The right-hand glove of a rental therapy set has a bent steel plate over the back of the hand, full of screw heads and leads underneath. The patient needs a soft layer between.

Positions are ahead of the wrist axis, or down from the plate's top.

- It hangs on four hook-and-loop pads, 20 x 10 mm, whose lower faces lie 6.4 mm down. Those of the ring and little fingers are rolled by 4° and 7°.
- The plate's two flanges are 42 mm deep and flare by 14°. Screw heads stand 2.2 mm in from them, and on the thumb side a clamped bundle of leads about 5.6 mm. On the little finger's side the palm strap's steel bar stands 2.7 mm in, and the ends of its screws 3.1 mm.
- A palm strap, 15 mm wide, passes the thumb's flange at 68 mm and the other side at 56 mm, 12 to 23 mm down.
- Beside the index finger the foot of a frame lies under the plate, from 62 mm ahead and from 37 mm off the hand's middle toward the thumb. It reaches 6.7 mm down. Leads run under it, to about 10 mm down, and back to the clamp on the thumb's flange.
- It comes off by hand between patients, is washed, and goes back the same way.
- 120 a year.

Washing and sweat call for a textile that drains and dries, so the liner is spacer fabric, 2 mm thick. It is cut flat with sealed edges and then shaped warm over a form, so that it keeps its bends after washing and finds its place again. A form is cheap enough for 120 a year; a moulded pad would need a tool.

The middle follows the plate's facets, with two slight bends for the ring and little fingers. Two skirts go down 39 mm, just short of the flanges' edges. The thumb's skirt lies 5.6 mm inside its flange, which just covers the clamped leads; the other needs only 3.4 mm, over the end of the strap bar's lower screw. The upper screw, 24 mm down, ends in the strap's notch, where only the strap lies between it and the hand.

Each skirt hangs from its rear part. Where the strap passes it is cut away down to 28 mm, and a tongue runs on below. Another notch clears the frame and leads beside the index finger. It also leaves them bare toward the hand, and the leads, about 10 mm down, reach lower than the liner's inside at 8.4 mm. So the soft layer is missing there: a flap of the same fabric must be sewn along the notch's inner edge, to pass under the foot and the leads. It is not drawn yet.

The part in FreeCAD (millimetres):

```python
"""Hand liner right.

x is ahead of the wrist axis, y toward the thumb from the hand's middle, z out of the back of the hand; the plate's top is at z = 19.
Depths on a flange run down its slope.
"""

import math
import FreeCAD as App
import Part
from FreeCAD import Vector


def pos(x, y, z):
    return App.Placement(Vector(x, y, z), App.Rotation())


def rot(axis, angle):
    return App.Placement(Vector(), App.Rotation(axis, angle))


def heading(v):
    return math.degrees(math.atan2(v.y, v.x))


def spot(place, *point):
    return place.multVec(Vector(*point))


def way(place, *direction):
    return place.Rotation.multVec(Vector(*direction))


def handed(place, hand):
    """A place on the thumb's side (hand 1), or its mirror image on the little finger's side (-1)."""
    p, q = place.Base, place.Rotation.Q
    return App.Placement(Vector(p.x, hand * p.y, p.z), App.Rotation(hand * q[0], q[1], hand * q[2], q[3]))


X, Y, Z = Vector(1, 0, 0), Vector(0, 1, 0), Vector(0, 0, 1)

SHEET_T = 1.9  # hand plate
ROOT_T = 3.1  # blocks under the plate, which bear the hook-and-loop pads
PLATE_TOP = 19
PLATE_BACK = 27
TOP = pos(0, 0, PLATE_TOP)
RING_FACET = TOP * pos(0, -9.5, 0) * rot(X, 4)
LITTLE_FACET = RING_FACET * pos(0, -19.5, 0) * rot(X, 3)
FLARE = 14
FLANGE = TOP * pos(44, 52.5, 0) * rot(Z, 5.5) * rot(X, FLARE - 90)  # thumb side: x forward, y down, z outward
FLANGE_BACK = -17
FLANGE_THUMB = 36
THUMB_BAR_AT = (25, 17.8)
HAND_LINER_T, SKIRT_OFF, SKIRT_DEEP, SKIRT_NOTCH = 2, {1: 5.6, -1: 3.4}, 39, 28  # washable spacer fabric; its skirts cover screw heads and loom, and are notched for the strap
PALM_W = 15
TAPE_T = 1.4


def patch(*corners):
    return Part.Face(Part.makePolygon([*corners, corners[0]]))


class Bend:
    def __init__(self, line, angle, radius, allowance, before, after):
        self.line = line  # in the flat, where the bend begins, x across it
        self.angle = angle
        self.radius = radius
        self.allowance = allowance
        self.before, self.after = before, after  # the panels' places


def bends(first, planes, radii, t):
    """The bends that take a sheet, whose outside lies in the place first, through the given planes; radii are outside."""
    found, panel = [], first
    for plane, radius in zip(planes, radii):
        local = panel.inverse() * plane
        normal = way(local, 0, 0, 1)
        angle = math.acos(normal.z)
        apex = normal.dot(local.Base) / math.sin(angle)
        line = rot(Z, heading(normal)) * pos(apex - radius * math.tan(angle / 2), 0, 0)
        allowance = angle * (radius - t + k_factor(radius - t, t) * t)
        after = panel * line * pos(0, 0, -radius) * rot(Y, math.degrees(angle)) * pos(-allowance, 0, radius) * line.inverse()
        found.append(Bend(line, math.degrees(angle), radius, allowance, panel, after))
        panel = after
    return found


def k_factor(inside, t):
    return 0.38 if inside <= t else 0.43 if inside <= 3 * t else 0.5


def in_flat(panel, place, *point):
    p = spot(panel.inverse() * place, *point)
    return Vector(p.x, p.y, 0)


def across(bend, place, *point):
    """Where an edge that comes from a point crosses a bend squarely: both ends, in the flat."""
    along = spot((bend.before * bend.line).inverse() * place, *point).y
    return [spot(bend.line, x, along, 0) for x in (0, bend.allowance)]


def beyond(line, x):
    """All of the flat sheet that lies more than x past a line."""
    return Part.makeBox(500, 1000, 20, Vector(x, -500, -10)).transformed(line.toMatrix())


def fold(blank, first, chains, t):
    """The flat blank, folded along chains of bends that run outward from its first panel."""
    sheet = blank.extrude(Vector(0, 0, -t))
    panels, base = [], sheet
    for chain in chains:
        base = base.cut(beyond(chain[0].line, 0))
        for bend, following in zip(chain, [*chain[1:], None]):
            edge = blank.common(Part.makeLine(*(spot(bend.line, bend.allowance / 2, y, 0) for y in (-500, 500))))
            ends = [spot(bend.line.inverse(), *v.Point).y for v in edge.Vertexes]
            section = patch(Vector(0, min(ends), 0), Vector(0, max(ends), 0), Vector(0, max(ends), -t), Vector(0, min(ends), -t))
            curve = section.revolve(Vector(0, 0, -bend.radius), Y, bend.angle)
            panels.append(curve.transformed((bend.before * bend.line).toMatrix()))
            panel = sheet.common(beyond(bend.line, bend.allowance))
            if following:
                panel = panel.cut(beyond(following.line, 0))
            panels.append(panel.transformed(bend.after.toMatrix()))
    return base.transformed(first.toMatrix()).multiFuse(panels).removeSplitter()


def flange(side):
    return handed(FLANGE, side)


def on_flange(side, x, down, out=0):
    return flange(side) * pos(x, side * down, out)


def hand_liner_bends():
    """The bends toward the thumb, and those toward the little finger; the liner's top lies against the hook-and-loop pads."""
    under = pos(0, 0, -SHEET_T - ROOT_T - TAPE_T)
    inside = {k: flange(k) * pos(0, 0, -SHEET_T - off) for k, off in SKIRT_OFF.items()}
    return (bends(TOP * under, [inside[1]], [9], HAND_LINER_T),
            bends(TOP * under, [RING_FACET * under, LITTLE_FACET * under, inside[-1]], [12, 12, 9], HAND_LINER_T))


def hand_liner_blank():
    (thumb,), (ring, little, side) = hand_liner_bends()

    def t(x, d):
        return in_flat(thumb.after, on_flange(1, x, d))

    def s(x, d):
        return in_flat(side.after, on_flange(-1, x, d))

    back = FLANGE_BACK - 7
    notch = across(thumb, FLANGE, 0, 0, 0)
    cut = [THUMB_BAR_AT[0] + k * (PALM_W / 2 + 2.5) for k in (-1, 1)]
    eye = across(side, flange(-1), 0.5, 0, 0)
    return patch(
        *across(thumb, FLANGE, back, 0, 0), t(back, SKIRT_DEEP), t(FLANGE_THUMB + 4, SKIRT_DEEP), t(54, 26), t(54, 15),
        t(cut[1], 15), t(cut[1], SKIRT_NOTCH), t(cut[0], SKIRT_NOTCH), t(cut[0], 15),
        t(0, 15), *notch[::-1], Vector(notch[0].x + 1, 35, 0), Vector(77, 35, 0),  # notch for the frame's foot and the leads
        Vector(78, 0, 0), *across(ring, TOP, 75, 0, 0), *across(little, TOP, 68, 0, 0), eye[0] + Vector(20, 3, 0), *eye,
        s(0.5, SKIRT_NOTCH), s(26, SKIRT_NOTCH), s(26, SKIRT_DEEP), s(back - 4, SKIRT_DEEP),
        *across(side, flange(-1), back - 4, 0, 0)[::-1], *across(little, TOP, PLATE_BACK - 10, 0, 0)[::-1],
        *across(ring, TOP, PLATE_BACK - 9, 0, 0)[::-1])


def make_hand_liner_right():
    chains = hand_liner_bends()
    return fold(hand_liner_blank(), chains[0][0].before, chains, HAND_LINER_T)


result = make_hand_liner_right()
Part.show(result)
```
